- Closes the rear of a robot's faceted sheet cover, between the two side panels and under a hatch.
- Datum: centreline, on the edge where the sloping rear face meets the upright rim. x sideways, y forward, z up.
- Corners shared with the side panels: (±253, 0, 0) and (±51, 32, 114). The rim ends at z −79.
- The side panels, 1.9 mm thick, lie outside at both seams. They turn 52.5° from the rear face and 45° from its rim. Their rivets stand 11 mm in from the seam: five on each slope, 21 mm from the top corner and then 50 apart, and two on each rim, at z −14 and −65.
- The hatch comes down at 7.5° onto the top edge. Its spring catch hooks under an edge 18 mm in from there. The side panels carry ledges of the same depth under the hatch's sides, which meet the top edge at 126°.
- Two 22 mm push buttons, 40 mm apart, 38 mm down the slope from the top edge.
- Hosed weekly; silage acid; a cow's shove.
- 300 a year.

Every edge but the rim's lower one meets a neighbour and gets a fold, so the piece needs no separate brackets at its seams.

The rear face and the rim are one sheet of 1.9 mm 304, which stands hosing and silage acid bare. Along both slopes and both rim ends, tabs tuck one sheet thickness under the side panels. The side panels' outer faces then lie over the seam, and blind rivets go in from outside. The fourteen 5 mm holes match the side panels' rows.

At the top, a ledge 18 mm deep lies one sheet thickness below the hatch's surface. The hatch rests on it, and the catch hooks under its free edge. Its ends are cut at a mitre, clear of the side panels' ledges.

That makes six bends, which also stiffen the sheet against a shove. Laser and brake suit 300 a year without a press tool. Two 22.5 mm holes take the buttons.

The model, in build123d:

```python
"""Rear panel, in the robot's coordinates: the brief's datum lies at (0, -567, 583), with the same axes."""

from build123d import *

SKIN_T, SKIN_R = 1.9, 2  # 14 gauge stainless and its inside bend radius
RIVET_HOLE = 5
PANEL_HOLE = 22.5  # IEC 60947-5-1 mounting hole
RIM_BOTTOM, RIM_TOP = 504, 583
RIM = [Vector(x, y, RIM_TOP) for x, y in ((0, 601), (428, 425), (568, 84), (526, -294), (253, -567))]  # right half, nose to tail
RIDGE = Vector(219, 125, 784)
HATCH_SLOPE, SHOULDER_Y, TAIL_Y = 7.5, -244, -535
LAP, LAP_INSET, LEDGE = 22, 7, 18
RELIEF_R = 4
RIVET_IN = 11  # of a rivet row from its seam
TAIL_RIVET_ROW = (21, 50, 5)
RIM_RIVET_Z = (RIM_BOTTOM + 14, RIM_TOP - 14)
BUTTON_PITCH, BUTTON_DROP = 40, 38


def pierce(places, d, depth=8):
    """Holes square to a sheet."""
    with Locations(*places):
        Hole(d / 2, depth)


def opposite(v):
    return Vector(-v.X, v.Y, v.Z)


def mirrored(places):
    """The same places on the robot's other side."""
    return [Plane(opposite(p.origin), x_dir=opposite(p.x_dir), z_dir=opposite(p.z_dir)).location for p in map(Plane, places)]


def both(places):
    return [*places, *mirrored(places)]


def meet(*planes):
    """The point that three planes share."""
    a, b, c = (p.z_dir for p in planes)
    spans = (b.cross(c), c.cross(a), a.cross(b))
    return sum((s * p.z_dir.dot(p.origin) for s, p in zip(spans, planes)), Vector()) / a.dot(spans[0])


def outward(a, b, c):
    """The plane of three points on the cover, facing away from the robot's middle."""
    normal = (b - a).cross(c - a)
    return Plane(a, x_dir=b - a, z_dir=normal if normal.dot(a - Vector(0, 0, RIM_BOTTOM)) > 0 else -normal)


class Wall:
    """A flat part of a folded sheet: a convex outline on its outer face. The metal lies behind the normal."""

    def __init__(self, normal, *corners):
        corners = [Vector(c) for c in corners]
        self.normal, self.middle = Vector(normal).normalized(), sum(corners, Vector()) / len(corners)
        self.limits = [self.limit(a, b - a) for a, b in zip(corners, corners[1:] + corners[:1])]

    @property
    def plane(self):
        return Plane(self.middle, z_dir=self.normal)

    def limit(self, point, along):
        """An edge, as a point on it and the direction that leads off the wall."""
        out = along.cross(self.normal).normalized()
        return point, out if out.dot(point - self.middle) > 0 else -out

    def edge(self, point, along):
        """The number of the edge that runs nearest to a line."""
        out = self.limit(point, along)[1]
        return max(range(len(self.limits)), key=lambda k: self.limits[k][1].dot(out))

    def trim(self, a, b, by):
        """Sets the edge from a to b back."""
        k = self.edge(a, b - a)
        point, out = self.limits[k]
        self.limits[k] = (point - out * by, out)
        return self

    def inset(self, by):
        self.limits = [(point - out * by, out) for point, out in self.limits]
        return self

    def lap(self, a, b, width=LAP, inset=LAP_INSET):
        """A tab of the next panel that lies under this wall's edge from a to b."""
        tab = Wall(self.normal, *(c - self.normal * SKIN_T for c in self.corners())).inset(inset).trim(a, b, -inset)
        point, out = tab.limit(a - self.normal * SKIN_T, b - a)
        tab.limits.append((point - out * width, -out))
        return Wall(self.normal, *tab.corners())

    def corners(self):
        ring = [self.plane.from_local_coords(p) for p in ((-2000, -2000), (2000, -2000), (2000, 2000), (-2000, 2000))]
        for point, out in self.limits:
            kept = []
            for a, b in zip(ring, ring[1:] + ring[:1]):
                da, db = (a - point).dot(out), (b - point).dot(out)
                if da <= 0:
                    kept.append(a)
                if da * db < 0:
                    kept.append(a + (b - a) * (da / (da - db)))
            ring = kept
        return ring

    def face(self, corner_r=0):
        face = Face(Wire.make_polygon(self.corners()))
        return face.fillet_2d(corner_r, face.vertices()) if corner_r else face

    def row(self, a, b, inside, distances):
        """Places on the outer face, along the edge from a to b and inside it."""
        along, out = (b - a).normalized(), self.limit(a, b - a)[1]
        return [Plane(a + along * d - out * inside, x_dir=along, z_dir=self.normal).location for d in distances]


def fold(thickness, radius, *bends, reliefs=()):
    """Adds a folded sheet to the part. Each bend is a pair of walls, which end where its radius begins; reliefs are corners where bends meet."""
    axes, faces = [], {}
    for a, b in bends:
        depth = radius + thickness if (b.middle - a.middle).dot(a.normal) < 0 else -radius
        along = a.normal.cross(b.normal).normalized()
        point = meet(a.plane.offset(-depth), b.plane.offset(-depth), Plane(a.middle, z_dir=along))
        for wall in (a, b):
            wall.limits[wall.edge(point, along)] = wall.limit(point + wall.normal * depth, along)
        axes.append((point, along, depth))
    for wall in dict.fromkeys(w for bend in bends for w in bend):
        faces[wall] = wall.face()
        for corner in (c for c in reliefs if abs((c - wall.middle).dot(wall.normal)) < 1e-6):
            faces[wall] = (faces[wall] - Face(Wire.make_circle(RELIEF_R, Plane(corner, z_dir=wall.normal)))).face()
    solids = [Solid.extrude(face, wall.normal * -thickness) for wall, face in faces.items()]
    for (a, b), (point, along, depth) in zip(bends, axes):
        ends = [[c.dot(along) for c in (Vector(v) - point for v in faces[w].vertices()) if c.cross(along).length < abs(depth) + 1e-6] for w in (a, b)]
        start, stop = (point + along * s for s in (max(map(min, ends)), min(map(max, ends))))
        root = Face(Wire.make_polygon([p + a.normal * r for p, r in ((start, depth), (stop, depth), (stop, depth - thickness), (start, depth - thickness))]))
        solids.append(Solid.revolve(root, a.normal.get_angle(b.normal), Axis(point, along)))
    add(solids)


HATCH_AT = Pos(0, RIDGE.Y, RIDGE.Z) * Rot(HATCH_SLOPE, 0, 0)  # on the hatch's top, at the ridge
SHOULDER = meet(Plane(HATCH_AT), outward(RIM[2], RIM[3], RIDGE), Plane.ZX.offset(SHOULDER_Y))
TAIL = meet(Plane(HATCH_AT), outward(RIM[3], RIM[4], SHOULDER), Plane.ZX.offset(TAIL_Y))
DOWN = Vector(0, 0, RIM_BOTTOM - RIM_TOP)
SLOPES = {
    "bow": (RIDGE, opposite(RIDGE), RIM[0]),
    "cheek": (RIM[0], RIM[1], RIDGE),
    "other cheek": (RIM[0], opposite(RIM[1]), opposite(RIDGE)),
    "wing": (RIM[1], RIM[2], RIDGE),
    "flank": (RIM[2], RIM[3], SHOULDER, RIDGE),
    "quarter": (RIM[3], RIM[4], TAIL, SHOULDER),
    "other quarter": tuple(map(opposite, (RIM[3], RIM[4], TAIL, SHOULDER))),
    "stern": (RIM[4], opposite(RIM[4]), opposite(TAIL), TAIL),
    "top": (RIDGE, SHOULDER, TAIL, opposite(TAIL), opposite(SHOULDER), opposite(RIDGE)),
}


def slope(name):
    return Wall(outward(*SLOPES[name][:3]).z_dir, *SLOPES[name])


def rim(a, b):
    """The upright rim under the edge from a to b."""
    return Wall(outward(a, b, b + DOWN).z_dir, a, b, b + DOWN, a + DOWN)


def rim_tab(corner, toward):
    """A tab behind the rim, beside a corner."""
    return rim(corner, toward).lap(corner, corner + DOWN, inset=5)


def rim_rivets(corner, toward):
    return rim(corner, toward).row(corner, corner + DOWN, RIVET_IN, [RIM_TOP - z for z in RIM_RIVET_Z])


def mitred(wall, corner, before, after):
    """Cuts a ledge short of the line that halves the hatch's corner."""
    point, out = wall.limit(corner, (before - corner).normalized() + (after - corner).normalized())
    wall.limits.append((point - out * 4, out))
    return wall


def spaced(first, pitch, count):
    return [first + k * pitch for k in range(count)]


TAIL_RIVETS = slope("quarter").row(TAIL, RIM[4], RIVET_IN, spaced(*TAIL_RIVET_ROW)) + rim_rivets(RIM[4], RIM[3])
BUTTONS = slope("stern").row(TAIL, opposite(TAIL), BUTTON_DROP, spaced(TAIL.X - BUTTON_PITCH / 2, BUTTON_PITCH, 2))


def point(place, *local):
    return (place * Pos(*local)).position


stern, skirt = slope("stern"), rim(RIM[4], opposite(RIM[4]))
shelf = mitred(mitred(slope("top").lap(TAIL, opposite(TAIL), LEDGE), TAIL, SHOULDER, opposite(TAIL)), opposite(TAIL), opposite(SHOULDER), TAIL)
with BuildPart() as panel:
    fold(SKIN_T, SKIN_R, (stern, skirt), (stern, shelf),
         (stern, slope("quarter").lap(TAIL, RIM[4])), (stern, slope("other quarter").lap(opposite(TAIL), opposite(RIM[4]))),
         (skirt, rim_tab(RIM[4], RIM[3])), (skirt, rim_tab(opposite(RIM[4]), opposite(RIM[3]))))
    pierce(both(TAIL_RIVETS), RIVET_HOLE)
    pierce(BUTTONS, PANEL_HOLE)

result = panel.part
```
